At the upper rear edge of a welded seabed camera frame, a cross member closes the 600 mm gap between two 40 mm square side rails, flush with their tops, and takes the butt end of a 60 × 40 mm lengthwise member at its middle. Measured from that middle, M6 bolts pass vertically at −115 and −85 mm for a light mast and at 55 and 115 mm for cable clips; a 6 mm thick eye is welded on top at 160 mm, where an umbilical pulls with up to 500 N. It works in sea water down to 250 m, must fill and drain by itself, and two are needed a year. Zinc anodes are bolted to the frame's bottom rails.

The joints call for 40 mm faces that weld flush to their neighbours, so I take 40 × 40 × 2 mm square tube in 316, which welds well. Bare, it can pit in sea water, most of all under clips and washers, so it relies on the frame's zinc anodes. It is sawn square to 600 mm.

The eye sits 140 mm from one end. Taken as a simple beam, the rail sees 500 × 140 × 460 / 600 = 54 N·m. That stays under 20 MPa, even across the bolt holes. The wall right under the eye is the weaker place, and is to be pull-tested.

Bolts straight through a hollow tube would crush its 2 mm walls. The four 10.2 mm holes therefore go through top and bottom and take welded 10 mm sleeves, which carry the clamping force.

Welding closes both ends. An 8 mm hole 70 mm from each end, through the upper and lower walls, lets air out above and water out below. All holes are drilled vertically in one set-up.

The part in CadQuery (millimetres):

```python
"""Rear rail."""

import cadquery as cq

WIDTH = 680
TUBE, TUBE_R = 40, 4
WALL = 2
CROSS_L = WIDTH - 2 * TUBE
FLOOD, FLOOD_END = 8, 70  # flood holes and their distance from a tube's end
SLEEVES = {5: (8, 1), 6: (10, 1.5), 8: (12, 1.5)}  # tube and wall of the sleeves that keep a bolt from crushing a rail
SLEEVE_HOLE = {d: outside + 0.2 for d, (outside, _) in SLEEVES.items()}
MAST_BOLT_Y = (-85, -115)
RAIL_CLIP_Y = (115, 55)  # screws of the audio cable's clips, under and on the rear rail


def box_section(length, w, h):
    """Hollow section along x: w along y, h along z."""
    outside = cq.Workplane("XY").box(length, w, h).edges("|X").fillet(TUBE_R)
    inside = (
        cq.Workplane("XY")
        .box(length, w - 2 * WALL, h - 2 * WALL)
        .edges("|X")
        .fillet(TUBE_R - WALL)
    )
    return outside.cut(inside)


def flood_places(length, *uprights):
    """Near both ends of a tube, and at each upright that is welded to it and breathes through it."""
    return [(x, 0) for x in (FLOOD_END - length / 2, length / 2 - FLOOD_END, *uprights)]


# The flood holes go through the upper and the lower wall: air leaves by one, water by the other.
rail = (
    box_section(CROSS_L, TUBE, TUBE)
    .copyWorkplane(cq.Workplane("XY", origin=(0, 0, TUBE / 2)))
    .pushPoints(flood_places(CROSS_L))
    .hole(FLOOD)
    .pushPoints([(y, 0) for y in (*MAST_BOLT_Y, *RAIL_CLIP_Y)])
    .hole(SLEEVE_HOLE[6])
)

result = rail
```
